Inside a drone's sealed hull (bore 132 mm) sit five electronic units that shed up to 48 W. Your part carries them and brings the heat to the rear cap, which the sea cools.

Datum: hull axis, x to port, and distance d forward of the cap's flat inner face. The cap takes two M5 screws at x ±24, 2.5 above the axis; its skirt, bore 122, reaches to d 14. The mounting plane's underside lies 14 below the axis.

M3 fixings on top: drive board ±45, d 30, 107, 184; control board ±43, d 200, 254. Underneath: power board ±44, d 60, 90; computer ±29, d 142.5, 191.5; sonar module ±33, d 233; a support ring for the free end ±54, d 253.

Two live 7 mm posts pass through at x 0, d 100 and 114. Three cables need 10 mm grommet holes: ±53, d 173, and −53, d 145. 40 a year.

Heat picks the material. If all 48 W ran 100 mm along a 124 x 4 mm section, it would cost about 43 K in aluminium 1050 and 58 K in 6061. The soft grade also takes the bend, 5 mm inside on 4 mm sheet.

The blank is laser-cut, its tab bent up, then drilled, tapped and anodised black so that it radiates to the hull. The tab is 76 mm wide and 24 high, with 15 mm of flat height against the cap for thermal paste under the two M5 screws.

At 124 mm the tray clears the bore by 2.5 mm a side. The cap's skirt leaves only about 119 mm at that height, so the tray narrows before it gets there.

M3 threads go through the full 4 mm, eight turns, which soft metal needs; screws still get a light torque. An 18 x 30 mm window keeps the live posts at least 4.5 mm from the metal.

CAD program (CadQuery, mm):

```python
"""Tray. x is to port, y aft, z up; its underside lies on z = 0, the hull's axis on x = 0, z = 14, and the cap's inner face on y = 149, so d = 149 - y."""

import math

import cadquery as cq

SIDES = (1, -1)  # port, starboard
CLEAR = {2: 2.4, 3: 3.4, 4: 4.5, 5: 5.5}
HULL_Z = 110
HULL_L = 320
CAP_FLANGE = 5
CAP_T = 16
CAP_Y = HULL_L / 2 + CAP_FLANGE
TRAY_SCREWS = ((24, 2.5), (-24, 2.5))
FRAME_WAY_D = 10
TRAY_Z, TRAY_T, TRAY_W, TRAY_FRONT, TRAY_SHOULDER = 96, 4, 124, -114, 124
TRAY_TAB_W, TRAY_TAB_H, TRAY_BEND_R = 76, 24, 5
TRAY_WAY, TRAY_BUSHES = (0, 42, 18, 30), {"computer": (-53, -24), "antenna": (-53, 4), "monitor": (53, -24)}
LUG_X = 54
LUG_Y = -104
DRIVE_BOARD = (42, 100, 164, (0, 154))
CONTROL_BOARD = (-78, 96, 64, (86, 54))
POWER_BOARD = (74, 100, 92, (88, 30))
COMPUTER = (-18, 85, 56, (58, 49))
SCAN_MODULE = (-84, 76, 50, (66, 0))
DRIVE_SCREWS = [(x, y) for x in (-45, 45) for y in (-77, 0, 77)]


def mirrored(half):
    """A port outline with its starboard half."""
    return [*half, *((-x, y) for x, y in reversed(half))]


def corners(pitches):
    return [(x * pitches[0] / 2, y * pitches[1] / 2) for x in SIDES for y in (SIDES if pitches[1] else (0,))]


def tray_outline(end):
    return mirrored([(TRAY_W / 2 - 8, TRAY_FRONT), (TRAY_W / 2, TRAY_FRONT + 8), (TRAY_W / 2, TRAY_SHOULDER), (TRAY_TAB_W / 2 + 4, TRAY_SHOULDER), (TRAY_TAB_W / 2, TRAY_SHOULDER + 4), (TRAY_TAB_W / 2, end)])


def screws_of(board):
    return [(x, board[0] + y) for x, y in (DRIVE_SCREWS if board is DRIVE_BOARD else corners(board[3]))]


LUG_SCREWS = [(side * LUG_X, LUG_Y) for side in SIDES]
TRAY_TAPS = [*[point for board in (DRIVE_BOARD, CONTROL_BOARD, POWER_BOARD, COMPUTER, SCAN_MODULE) for point in screws_of(board)], *LUG_SCREWS]

back, outer = CAP_Y - CAP_T, TRAY_BEND_R + TRAY_T
bend_y, diagonal = back - outer, math.sqrt(0.5)

way = (
    cq.Workplane("XY")
    .center(*TRAY_WAY[:2])
    .rect(*TRAY_WAY[2:])
    .extrude(TRAY_T)
    .edges("|Z")
    .fillet(3)
)
plate = (
    cq.Workplane("XY")
    .polyline(tray_outline(bend_y))
    .close()
    .extrude(TRAY_T)
    .cut(way)
)
bushes = cq.Workplane("XY").pushPoints(list(TRAY_BUSHES.values())).circle(FRAME_WAY_D / 2).extrude(TRAY_T)
taps = cq.Workplane("XY").pushPoints(TRAY_TAPS).circle(3 / 2).extrude(TRAY_T)

# the tab that leads the heat to the cap
tab = (
    cq.Workplane("YZ")
    .moveTo(bend_y, 0)
    .threePointArc((bend_y + outer * diagonal, outer - outer * diagonal), (back, outer))
    .lineTo(back, TRAY_TAB_H)
    .lineTo(back - TRAY_T, TRAY_TAB_H)
    .lineTo(back - TRAY_T, outer)
    .threePointArc((bend_y + TRAY_BEND_R * diagonal, outer - TRAY_BEND_R * diagonal), (bend_y, TRAY_T))
    .close()
    .extrude(TRAY_TAB_W / 2, both=True)
)
tab_screws = (
    cq.Workplane("XZ", origin=(0, back, 0))
    .pushPoints([(x, HULL_Z + z - TRAY_Z) for x, z in TRAY_SCREWS])
    .circle(CLEAR[5] / 2)
    .extrude(TRAY_T)
)

result = plate.union(tab).cut(bushes).cut(taps).cut(tab_screws)
```
